The plate of a carriage that rolls along an engraver's base rail and carries its arm. Datum: the plate's centre, with y along the rail.

- Below, wheel axles (M5): x −20.75, y ±24 fixed. At x 20.75 they turn on eccentrics with 7 mm spigots, centred at y 23.45 and −24.55.
- Below, belt anchor: M3 screws at (0, −1.3) and (0, −8.3), driven from above.
- Above, the arm's riser at y 3 to 18: M3 screws from below at (±22, 11), 3 mm dowels standing out of it at (±19.5, 15.3). After service it must seat within 0.05° of square.
- Above, a cover 56.6 x 69.4 with 1.6 walls: M3 screws from above at (±21, −7.5), viewing slot beside the belt, 5.5 x 14 with its length along y, centred at (−5, −20.5).
- The plate's end, at y −35, is the travel stop, not the cover.
- Load: 9 N and 0.8 N m about y.
- 4,000 a year.

Squareness after service decides the accurate features. The dowel holes are reamed 0.03 mm over the dowel, and 0.03 / 39 is 0.0008 rad, or 0.044° at nominal size. The holes' tolerances come on top, so the 0.05° is to be tested. A small countersink on top leads the dowels in. All other holes can be laser-cut or drilled.

The plate is 3 mm 5052-H32, anodised, with the reamed holes masked. The moment puts 0.8 / 0.0415 = 19 N on each side's two wheels. With weight that is some 12 N a wheel, 27 mm from the riser: 324 N mm on half the plate's width, about 8 MPa.

The main outline, 52.6 x 64.8 mm, fits inside the cover. A tongue 42 mm wide at each end runs out to y ±35, which is 0.3 mm past the cover, so metal takes the stop's knock.

The eccentrics turn in 7.1 mm holes, with 2 mm of plate left outside them. The cover's screws thread into the plate itself, which saves two nuts under the carriage.

The window under the cover's viewing slot is 8 x 15 mm and runs from y −28 to −13, 0.5 mm past the slot at each end. If it ended at y −20.5, plate would block 7 mm of the slot, half its length. At y −13 it still leaves 3 mm of plate before the nearer anchor hole.

The part in build123d (millimetres):

```python
"""Cross plate."""

from build123d import *

PLATE = 3  # carriage plates
M3_CLEAR = 3.4
M5_CLEAR = 5.1
WHEEL_D = 15
WHEEL_TIP = 4
ECCENTRIC_HOLE = 7.1
THROW = 0.55
GROOVE_FLOOR, GROOVE_DEPTH = 2.5, 2.5  # flanks at 45 degrees
WHEEL_OFF = WHEEL_D / 2 - GROOVE_DEPTH + (WHEEL_TIP - GROOVE_FLOOR) / 2  # axle from the rail's face
ANCHOR_HOLES = 7
ANCHOR_SCREWS = [(side * ANCHOR_HOLES / 2, 0) for side in (-1, 1)]
RAIL_W = 30
RISER_SCREWS = [(side * 22, 11) for side in (-1, 1)]  # driven from below, beside the base rail
RISER_DOWELS = [(side * 19.5, 15.3) for side in (-1, 1)]  # through cross plate, riser and arm: they set X square to Y
DOWEL_D = 3
DOWEL_PLAY = 0.03
DOWEL_LEAD = 0.3
CROSS_R = 6
CROSS_PLATE, Y_STOP = (-26.3, 26.3, -32.4, 32.4), (42, 70)  # the tongue at -y is the travel stop
SIGHT_AT = (-5, -20.5)
Y_WHEELBASE, Y_ANCHOR = 48, -4.8
CROSS_SCREWS = [(-21, -7.5), (21, -7.5)]
Y_ANCHOR_SCREWS = [(0, Y_ANCHOR + along) for along, _ in ANCHOR_SCREWS]
CUT = Mode.SUBTRACT


def outline(corners, r=0):
    """A polygon with one radius for all corners, or one for each."""
    with BuildSketch() as shape:
        Polygon(*corners, align=None)
        for corner, radius in zip(corners, r if isinstance(r, tuple) else [r] * len(corners)):
            if radius:
                fillet(shape.vertices().sort_by_distance((*corner, 0))[0], radius)
    return shape.sketch


def rect(box, r=0):
    return outline([(box[0], box[2]), (box[1], box[2]), (box[1], box[3]), (box[0], box[3])], r)


def wheel_places(wheelbase, rail):
    """Axles on a carriage plate, along and across the rail; the last two are adjustable."""
    return [(along * wheelbase / 2, side * (rail / 2 + WHEEL_OFF)) for side in (-1, 1) for along in (-1, 1)]


def axle_holes(wheelbase, rail):
    """The plate's holes for them, each with its diameter."""
    return [(along - THROW, across, ECCENTRIC_HOLE) if across > 0 else (along, across, M5_CLEAR) for along, across in wheel_places(wheelbase, rail)]


with BuildPart() as plate:
    with BuildSketch():
        add(rect(CROSS_PLATE, CROSS_R - 1.5))
        RectangleRounded(*Y_STOP, 1)
        for y, x, d in axle_holes(Y_WHEELBASE, RAIL_W):
            with Locations((x, y)):
                Circle(d / 2, mode=CUT)
        with Locations(*RISER_SCREWS, *Y_ANCHOR_SCREWS):
            Circle(M3_CLEAR / 2, mode=CUT)
        with Locations(*CROSS_SCREWS):
            Circle(1.5, mode=CUT)
        add(rect((SIGHT_AT[0] - 4, SIGHT_AT[0] + 4, SIGHT_AT[1] - 7.5, SIGHT_AT[1] + 7.5), 1), mode=CUT)  # clears the cover's whole viewing slot
    extrude(amount=PLATE)
    with Locations(*[(*at, PLATE) for at in RISER_DOWELS]):
        CounterSinkHole((DOWEL_D + DOWEL_PLAY) / 2, DOWEL_D / 2 + DOWEL_LEAD, counter_sink_angle=90)

result = plate.part
```
